- Keeps dripped adhesive and fingers off a stepper motor that sits just above a machine deck.
- Datum: the motor's axis and mounting face. The body is 56.4 mm square and runs 54 mm back from the face.
- The motor hangs on a plate 60 x 60 x 6 mm in front of that face. The plate's edge towards the machine's rear has two M3 threads, 12 mm above and below the axis, at mid-thickness.
- On the same side a socket 17 mm wide, centred on the axis height, lies 44 to 52 mm behind the face. Its cable must stay plugged in when the cover comes off.
- The deck is 39 mm below the axis; above is free.
- Wiped with solvent. The motor runs warm.
- 120 a year.

With the deck close below and free space above, the cover has to drop on from the top. I make it a box without a bottom: a roof, two sides and an end wall, folded from one blank. The sides end 30 mm below the axis, 9 mm above the deck, so air can enter.

Bare 304 sheet, 1.21 mm thick, takes solvent without a coating that could lift. Folding needs no tool made for this piece.

Inside it is 60 mm wide, which leaves 1.8 mm beside the motor. The end wall stands about 9 mm behind the motor's back.

The rear side has a tab that reaches forward over the plate's edge. Its two 3.4 mm holes meet the M3 threads, and they alone hold the cover. The same side is notched from its lower edge to 12 mm above the axis, so the cover lifts past the plugged-in cable.

The notch is 10 mm wide, from 43 to 53 mm behind the face, which leaves 1 mm on each side of the socket. If it ran from 42 mm right to the end wall, it would be about 21 mm wide, and below the socket a finger could reach the motor. Behind the notch the side goes on as a tongue about 8 mm wide and 42 mm long, which bends easily, so the cover is lifted by its roof.

Even 10 mm lets a fingertip in, and the motor lies only 1.8 + 1.21 = 3.0 mm behind the side's outer face. The notch has to pass the 8 mm socket, so narrowing it further is no cure. I ask the drive's designer to fill it below the socket: a strip of glass-epoxy sheet, 8 x 19 x 3 mm, bonded upright to the motor with epoxy, in line with the socket. The strip stays on the motor when the cover lifts. With the cover on, it lies flush with the side and leaves 1 mm on each side, too little for a finger.

The model, in FreeCAD:

```python
"""Motor cover. The origin is on the motor's axis, in its mounting face: x to the machine's rear, y up, z toward the motor's back.

RIGHT, FRONT and UP below are only names for +x, -y and +z; they are not the machine's directions.
"""

import math
import FreeCAD as App
import Part
from FreeCAD import Vector

COVER_T = 1.21
BEND_R = 1.6
MOTOR_FRONT = 10
MOTOR_STACK = 32
MOTOR_REAR = 12
PLUG_Z = -MOTOR_FRONT - MOTOR_STACK - MOTOR_REAR / 2
MOTOR_ARM_T = 6
MOTOR_ARM_SIDE = 60
MOTOR_COVER_L, MOTOR_COVER_SCREWS = 64, (-12, 12)
PLUG_NOTCH, PLUG_NOTCH_W = 12, 10  # its top above the axis, and its width
CLEARANCE = {3: 3.4, 4: 4.5, 5: 5.5, 6: 6.6}
RIGHT = Vector(1, 0, 0)
FRONT = Vector(0, -1, 0)
UP = Vector(0, 0, 1)


def block(x, y, z):
    """A box between two values on each axis."""
    return Part.makeBox(x[1] - x[0], y[1] - y[0], z[1] - z[0], Vector(x[0], y[0], z[0]))


def flange(start, end, outward, toward, thickness, leg):
    """Folds a flange from the edge start to end of a sheet's inside face; leg is its straight part."""
    def at(u, v):
        return start + outward * u + toward * v

    def bend(r):
        c = r * math.sqrt(0.5)
        return Part.Arc(at(0, BEND_R - r), at(c, BEND_R - c), at(r, BEND_R)).toShape()

    outer_r = BEND_R + thickness
    run = Part.makePolygon([
        at(BEND_R, BEND_R),
        at(BEND_R, BEND_R + leg),
        at(outer_r, BEND_R + leg),
        at(outer_r, BEND_R),
    ])
    root = Part.makeLine(at(0, -thickness), at(0, 0))
    section = Part.Wire([bend(BEND_R)] + run.Edges + [bend(outer_r), root])
    return Part.Face(section).extrude(end - start)


COVER_BEND = BEND_R + COVER_T


def make_motor_cover():
    top, edge, end = MOTOR_ARM_SIDE / 2, MOTOR_ARM_SIDE / 2 - BEND_R, MOTOR_COVER_L - COVER_BEND
    leg = MOTOR_ARM_SIDE - BEND_R
    cover = block((-edge, edge), (top, top + COVER_T), (0.2, end))
    parts = []
    for k in (-1, 1):
        parts.append(flange(Vector(k * edge, top, 0.2), Vector(k * edge, top, end - 0.5), RIGHT * k, FRONT, COVER_T, leg))
    parts.append(flange(Vector(0.5 - edge, top, end), Vector(edge - 0.5, top, end), UP, FRONT, COVER_T, leg))
    parts.append(block((top, top + COVER_T), (-top, top - 8), (-MOTOR_ARM_T - 2, 0.2)))
    cover = cover.multiFuse(parts).removeSplitter()
    cover = cover.cut(block((top, top + COVER_T), (-top, PLUG_NOTCH), (-PLUG_Z - PLUG_NOTCH_W / 2, -PLUG_Z + PLUG_NOTCH_W / 2)))  # round the motor's plug; below it, a strip asked for on the motor is to fill the notch
    for y in MOTOR_COVER_SCREWS:
        cover = cover.cut(Part.makeCylinder(CLEARANCE[3] / 2, COVER_T, Vector(top, y, -MOTOR_ARM_T / 2), RIGHT))
    return cover.removeSplitter()


result = make_motor_cover()
Part.show(result)
```
